We need the negative plate of a 650 V capacitor bank, 2,000 a year. It lies in the lower layer of a film-bonded busbar.

Datum: x from the centreline, y rearward, mm.
- Yours are four press-in bushes with 12 mm seats: x −149.35, −60.35, 28.65, 117.65; y 81.
- A midpoint bush stands 31.7 to the right of each. The midpoint plate reaches these from the front, in your layer. Creepage to it: 6.3 mm. A 3 mm vent slot runs rearward midway between each pair of bushes, to y 104.5.
- Outlets: flat M8 lugs from below at (±50, 194). The plus tab between them spans x ±25; creepage 9.5 mm.
- Film edges: x ±186, y 250, and y 176 between x ±76. Film holes of 18 mm: (±130, 145) and (0, 151).

Loads: 125 A between outlets; 100 N across an outlet; 7.8 N m bending at a bush, about x. Forced air.

Four contacts must join two outlets while another plate reaches in between them. That makes a comb: a spine across the rear, with a finger forward to each bush.

I punch it from 2.5 mm quarter-hard copper on a turret, with 5 mm corners. The fingers are 32 mm wide, the left one 36.5 because it runs out to the plate's edge. They stop 6 mm short of each vent slot's centreline, which leaves 4.5 mm of film beside the slot.

The outlets are tabs 30 wide, 10 mm from the plus tab. Under 100 N they see 100 × 28 / 31 = 90 MPa.

Round the centre hole the copper stays 15 mm from its axis. A full circle would touch the rear edge, so it becomes an open notch. The spine left there is 18 × 2.5 = 45 mm², or 2.8 A/mm² at 125 A.

The bending load is not met: 7.8 N m on a 32 mm finger gives 234 MPa, above the 200 MPa yield. The capacitors need support at their tops.

The model, in build123d:

```python
"""Minus plate."""

from build123d import *

POST_PITCH = 31.7
POST_X = POST_PITCH / 2  # plus lies toward +x
CAN_PITCH = 89
ROW_Y = 81
COLUMNS = [(i - 1.5) * CAN_PITCH for i in range(4)]
REAR_CANS = [(x, ROW_Y) for x in COLUMNS]
BUS_W = 372
BORDER = 10
COPPER_T = 2.5
EDGE_X = BUS_W / 2 - BORDER
COPPER_REAR = 216
COPPER_R = 5
NOTCH_W, NOTCH_Y = 152, 176  # the films end where the tabs leave
BAY_X, BAY_Y = NOTCH_W / 2 + BORDER, NOTCH_Y - BORDER
GAP = 12
TAB_Y = 194
LUG_D = 8.4
MINUS_TAB_W = 30
TAB_PITCH = 50
STUD_D = 6
FINGER_W, FINGER_REACH = 32, 25
FINGER_Y, SPINE_Y = ROW_Y - FINGER_REACH, ROW_Y + FINGER_REACH + GAP
FINGERS = [(x - GAP / 2 - FINGER_W, x - GAP / 2) for x in COLUMNS]
PINCH_D = 30
OPEN_HOLE = (0, 151)
FIXINGS = [(side * x, y) for x, y in [(60, -26), (130, 145)] for side in (-1, 1)]
SEAT_D = 12
INTERFERENCE = 0.1
BACK = (Align.CENTER, Align.MIN)
RUN_OUT = 2 * COPPER_R


def around(at, width, length):
    return at[0] - width / 2, at[1] - length / 2, at[0] + width / 2, at[1] + length / 2


def tab_bays(places, width):
    edges = [-BAY_X, *[x + side * width / 2 for x in places for side in (-1, 1)], BAY_X]
    return [(left, BAY_Y, right, COPPER_REAR + RUN_OUT) for left, right in zip(edges[::2], edges[1::2])]


def minus_cutouts():
    between_fingers = [(a[1], FINGER_Y - RUN_OUT, b[0], SPINE_Y) for a, b in zip(FINGERS, FINGERS[1:] + [(EDGE_X + RUN_OUT,)])]
    hole_relief = (*around(OPEN_HOLE, PINCH_D, PINCH_D)[:3], BAY_Y + RUN_OUT)
    return [*between_fingers, hole_relief, *tab_bays([-TAB_PITCH, TAB_PITCH], MINUS_TAB_W)]


def terminals(cans, side):
    return [(x + side * POST_X, y) for x, y in cans]


MINUS = {"span": (FINGER_Y, COPPER_REAR), "cutouts": minus_cutouts(), "holes": FIXINGS[2:],
         "contacts": terminals(REAR_CANS, -1), "studs": [], "lugs": [(-TAB_PITCH, TAB_Y), (TAB_PITCH, TAB_Y)]}


def copper_outline(pole):
    front, rear = pole["span"]
    with BuildSketch() as outline:
        with Locations((0, front)):
            Rectangle(2 * EDGE_X, rear - front, align=BACK)
        for left, front, right, rear in pole["cutouts"]:
            with Locations((left, front)):
                Rectangle(right - left, rear - front, align=Align.MIN, mode=Mode.SUBTRACT)
        fillet(outline.vertices(), COPPER_R)
        with Locations(pole["holes"]):
            Circle(PINCH_D / 2, mode=Mode.SUBTRACT)
    return outline.sketch


pole = MINUS

with BuildPart() as part:
    extrude(copper_outline(pole), COPPER_T)
    for places, diameter in [("contacts", SEAT_D - INTERFERENCE), ("studs", STUD_D), ("lugs", LUG_D)]:
        for at in pole[places]:
            with Locations(at):
                Hole(diameter / 2)

result = part.part
```
